In the gearing of a lever hoist, this shaft takes 191 N m from a wheel at the rated load, and four times that at most, and hands it on to a slower gear 44 mm away, which has 22 teeth of module 3 at 25°, shifted inward by 0.28 of a module, is 70.3 mm across and must turn 7/22 as fast. Counted from the flange of its inner bush, the slower gear lies from 0.3 to 38.3 mm and the wheel from 39.1 to 54.6 mm; the wheel is 72.1 mm across, and its bore, 18 mm wide, has seven tooth-shaped notches that reach out to 23 mm. Both bushes have 16 mm bores, the inner one reaching 11.7 mm back from the datum and the outer one running from 54.9 to 62.1 mm, with a cover 0.3 mm beyond; grease is renewed yearly, and 12,000 spindles are made a year.

Seven teeth are needed for the ratio, and so few are easily undercut at the root. A pressure angle of 25° and an outward shift of 0.45 of a module avoid that; 0.38 would be the least. The teeth carry 191 N m/10.6 mm = 18 kN, so I use 20MnCr5, case-hardened.

If wheel and spindle were one piece, the hob would run into the wheel. Instead the teeth run on past the slower gear, turned down from 28.8 to 22.8 mm, and these stubs fit the notches of the wheel's bore. One hobbing pass cuts both the gear and its key, and the step between them is the wheel's shoulder.

The tooth roots lie on 16.2 mm and the journals measure 15.85 mm, so the hob passes over the journals without touching them. They are ground after hardening. The inner journal is 12 mm long and the outer one 7.2 mm, which all but fills both bushes and stays clear of the cover.

CAD program (OpenSCAD, mm):

```openscad
// Gear spindle. The small gear of a compound gear; its teeth run on as stubs, which key the wheel.
// z = 0 is the inner end of the teeth, 0.3 mm from the flange of the inner bush; z runs toward the wheel.

$fn = 96;
eps = 0.01;

PLAY = 0.3;
BUSH_FIT = 0.15;
PLATE_T = 6;
INNER_Z = 24;
OUTER_Z = INNER_Z + PLATE_T;
BUSH_FLANGE = 3;
BUSH_PROUD = 2.7;
COVER_FLANGE = 1.5;
SPINDLE_D = 16;
GEAR_Z = OUTER_Z + BUSH_FLANGE + PLAY;
SPINDLE = [3, 7, 0.45, 28.8, 25];  // module, count, shift, tip diameter, pressure angle
BACKLASH = 0.12;
LOAD_GEAR_W = 38;
WHEEL_W = 15.5;
STUB_D = 23;
SHEAVE_END = GEAR_Z + LOAD_GEAR_W;
WHEEL_Z = SHEAVE_END + 0.8;
BEARING_Z = WHEEL_Z + WHEEL_W + PLAY + COVER_FLANGE;
GEAR_DEPTH = BEARING_Z + PLATE_T - OUTER_Z;

function polar(r, angle, at = [0, 0]) = at + r * [cos(angle), sin(angle)];

// The involute function, in degrees.
function inv(angle) = tan(angle) * 180 / PI - angle;

// A round body about z from corners [r, z].
module turned(profile) {
    rotate_extrude() polygon(profile);
}

// An involute outline with a tooth on +x; the root lies inside the base circle.
module teeth(m, count, shift, tip, pressure, thinner = BACKLASH, corner = 0.3) {
    pitch = m * count / 2;
    base = pitch * cos(pressure);
    root = pitch + (shift - 1.25) * m;
    half = (m * (PI / 2 + 2 * shift * tan(pressure)) - thinner) / 2 / pitch * 180 / PI + inv(pressure);
    fillet = corner * m;
    turn = asin(fillet / (root + fillet));

    // One side of a tooth: the root fillet, then the flank up to the tip.
    side = [
        for (i = [0:6])
            polar(fillet, 180 - half - turn - (90 - turn) * i / 6, polar(root + fillet, -half - turn)),
        for (i = [0:12])
            let (r = base + (tip / 2 - base) * pow(i / 12, 2))
            polar(r, inv(acos(base / r)) - half)
    ];
    tooth = [
        polar(root, -180 / count),
        each side,
        for (i = [len(side) - 1:-1:0]) [side[i][0], -side[i][1]]
    ];

    polygon([
        for (k = [0:count - 1])
            let (at = k * 360 / count)
            for (p = tooth)
                [p[0] * cos(at) - p[1] * sin(at), p[0] * sin(at) + p[1] * cos(at)]
    ]);
}

// What a hob takes from a blank between two heights.
module gaps(gear, start, end) {
    translate([0, 0, start])
        linear_extrude(end - start)
            difference() {
                circle(gear[3] / 2 + 1);
                teeth(gear[0], gear[1], gear[2], gear[3] + 0.1, gear[4]);
            }
}

SPINDLE_R = (SPINDLE_D - BUSH_FIT) / 2;
SPINDLE_L = WHEEL_Z + WHEEL_W - GEAR_Z;
STUB_Z = WHEEL_Z - GEAR_Z;
SPINDLE_FOOT = INNER_Z - BUSH_PROUD - GEAR_Z;
SPINDLE_TOP = GEAR_DEPTH + OUTER_Z - GEAR_Z - 0.6;
SPINDLE_PROFILE = [
    [0, SPINDLE_FOOT],
    [SPINDLE_R - 0.5, SPINDLE_FOOT],
    [SPINDLE_R, SPINDLE_FOOT + 0.5],
    [SPINDLE_R, 0],
    [SPINDLE[3] / 2, 0],
    [SPINDLE[3] / 2, STUB_Z],
    [STUB_D / 2 - 0.1, STUB_Z],
    [STUB_D / 2 - 0.1, SPINDLE_L],
    [SPINDLE_R, SPINDLE_L],
    [SPINDLE_R, SPINDLE_TOP - 0.5],
    [SPINDLE_R - 0.5, SPINDLE_TOP],
    [0, SPINDLE_TOP]
];

difference() {
    turned(SPINDLE_PROFILE);
    gaps(SPINDLE, -eps, SPINDLE_L + eps);
}
```
